- Connects a replaceable contact tip to the end of a copper contact tube, just above a submerged arc.
- Datum: the tube's end face. The tube is 20.6 mm outside, 7.9 mm bore, with an M14 thread 22 mm deep.
- The tip hangs below: M12 thread 16 mm long, a shoulder 15 mm across, and an entry 7.5 mm wide. The shoulder must sit 38 mm below the datum.
- Wire up to 6.4 mm slides through, and a new wire must thread down from above without catching.
- 800 A passes through. Tips are changed often, with spanners, when hot.
- Two in each machine: 240 a year.

Tips come and go, so the holder is there to save the tube's thread. Free-cutting brass turns quickly, carries current and doesn't seize on copper as copper would.

The M14 stud is 18 mm long and stops short of the tube's 22 mm thread, so the 20 mm shoulder closes on the tube's end. That face is about 130 mm², or 6 A/mm² at 800 A. The thread relief leaves only 52 mm² of brass, so a tight shoulder matters.

Below, an M12 thread 19 mm deep takes the tip's 16 mm and again lets the shoulders meet. The body tapers from 20 to 16.5 mm toward the tip, and two flats 17 mm apart let a spanner hold it while the tip is undone.

The bore is 7.1 mm, narrower than the tip's 7.5 mm entry. Its own entry opens to 8.5 mm, wider than the tube's 7.9 mm bore. A new wire that runs straight therefore meets no upward-facing edge.

The part in CadQuery (millimetres):

```python
"""Tip holder."""

import cadquery as cq

PITCH = {3: 0.5, 4: 0.7, 5: 0.8, 6: 1, 8: 1.25, 10: 1.5, 12: 1.75, 14: 2}  # ISO 261
CORE = {3: 2.5, 4: 3.3, 5: 4.2, 6: 5, 8: 6.8, 10: 8.5, 12: 10.2, 14: 12}
EDGE = 0.5
HOLDER_L = 38
HOLDER_FLATS = 17
HOLDER_COLLAR = 8
HOLDER_MOUTH = 8.5


def revolved(*corners):
    """A solid about z from corners (radius, z)."""
    return cq.Workplane("XZ").polyline(corners).close().revolve(360, (0, 0, 0), (0, 1, 0))


def tapped(d, depth):
    """A blind thread, drilled three pitches deeper."""
    r, core = d / 2, CORE[d] / 2
    floor = depth + 3 * PITCH[d]
    return revolved((0, 0), (r, 0), (r, depth), (core, depth), (core, floor), (0, floor + 0.6 * core))


def relief(d):
    """Diameter and width of the groove at the end of a thread."""
    return d - 1.6 * PITCH[d], 2 * PITCH[d]


def spanner_flats(across, start, end):
    return (
        cq.Workplane("XY", origin=(0, 0, start))
        .pushPoints([(0.75 * across, 0), (-0.75 * across, 0)])
        .rect(across / 2, 2 * across)
        .extrude(end - start)
    )


neck, bore = relief(14), 7.1 / 2  # passes 6.4 wire
mouth = HOLDER_MOUTH / 2

holder = revolved(
    (bore, -HOLDER_L),
    (8.25, -HOLDER_L),
    (10, -14),
    (10, -EDGE),
    (10 - EDGE, 0),
    (neck[0] / 2, 0),
    (neck[0] / 2, neck[1]),
    (7 - EDGE, neck[1]),
    (7, neck[1] + EDGE),
    (7, 18 - EDGE),
    (7 - EDGE, 18),
    (mouth, 18),
    (bore, 18 - (mouth - bore)),
)
holder = holder.cut(tapped(12, 19).translate((0, 0, -HOLDER_L)))
holder = holder.cut(spanner_flats(HOLDER_FLATS, -HOLDER_L, -HOLDER_COLLAR))

result = holder
```
